A toy's dancing leg is a nylon bar, 3.5 mm thick, whose upper slot slides and rocks about a fixed 2.5 mm steel pin; this block is what the slot slides on. The slot is 5.25 mm wide and 14.8 mm long. It moves 3.5 mm each way from its middle and swings 7.6° each way, 100 times a minute. Measured along the pin from the gearbox's face, the bar lies from 0.3 to 3.8 mm, and a flat push rod passes at 5.2 mm and needs something behind it to keep it from tipping back. A 90 N downward pull on the foot puts up to 76 N on the block, across the slot. With two in each toy, 400,000 are needed a year.

A bare 2.5 mm pin in the slot would touch along a line and wear a groove. A block gives flat faces: between the block's rounded corners and the 0.3 mm chamfers on the slot's edges they meet on 6 by 2.9 mm, where 76 N is 4.4 MPa. In the bore, less a 0.3 mm lead-in at each end, 76 N on 2.5 by 4.2 mm is 7.2 MPa.

I make it of acetal, which slides well on the nylon bar. It is 5 mm wide, which leaves 0.25 mm in the slot, and 7 mm long. With 3.5 mm of travel each way it uses 14 mm of the slot's 14.8 mm, so it never strikes the ends.

The bore is 2.65 mm, so the block swivels on the pin and its flats follow the slot's angle.

It is 4.8 mm thick, more than the bar. It starts 0.2 mm from the gearbox and ends 0.2 mm behind the push rod, so its front face backs the rod. The corners are rounded and the end edges chamfered. The gate sits on a short end, which does not slide.

The part in CadQuery (millimetres):

```python
"""Hip block. Swivels on the hip pin while the leg bar's slot slides over it; its front backs the push rod.

Drawn about its own middle, which lies 2.6 mm ahead of the gearbox's face: y along the slot, z along the pin toward the push rod.
COVER_FRONT (the gearbox's face) and CAM_Z (the block's front) count from a plane 2.7 mm behind that face.
"""

import cadquery as cq

COVER_FRONT = 2.7
SHAFT_D = 2.5
CAM_Z = 7.7
BLOCK_W, BLOCK_L, BLOCK_BACK = 5, 7, COVER_FRONT + 0.2


def shaft_hole(d, back, front):
    return (
        cq.Workplane("XZ")
        .polyline([
            (0, back - 1), (d / 2 + 0.25, back - 1), (d / 2 + 0.25, back), (d / 2, back + 0.3), (d / 2, front - 0.3), (d / 2 + 0.25, front),
            (d / 2 + 0.25, front + 1), (0, front + 1),
        ])
        .close()
        .revolve(360, (0, 0, 0), (0, 1, 0))
    )


half = (CAM_Z - BLOCK_BACK) / 2
block = (
    cq.Workplane("XY")
    .box(BLOCK_W, BLOCK_L, 2 * half)
    .edges("|Z").fillet(0.5)
    .faces("|Z").edges().chamfer(0.3)
    .cut(shaft_hole(SHAFT_D + 0.15, -half, half))
)

result = block
```
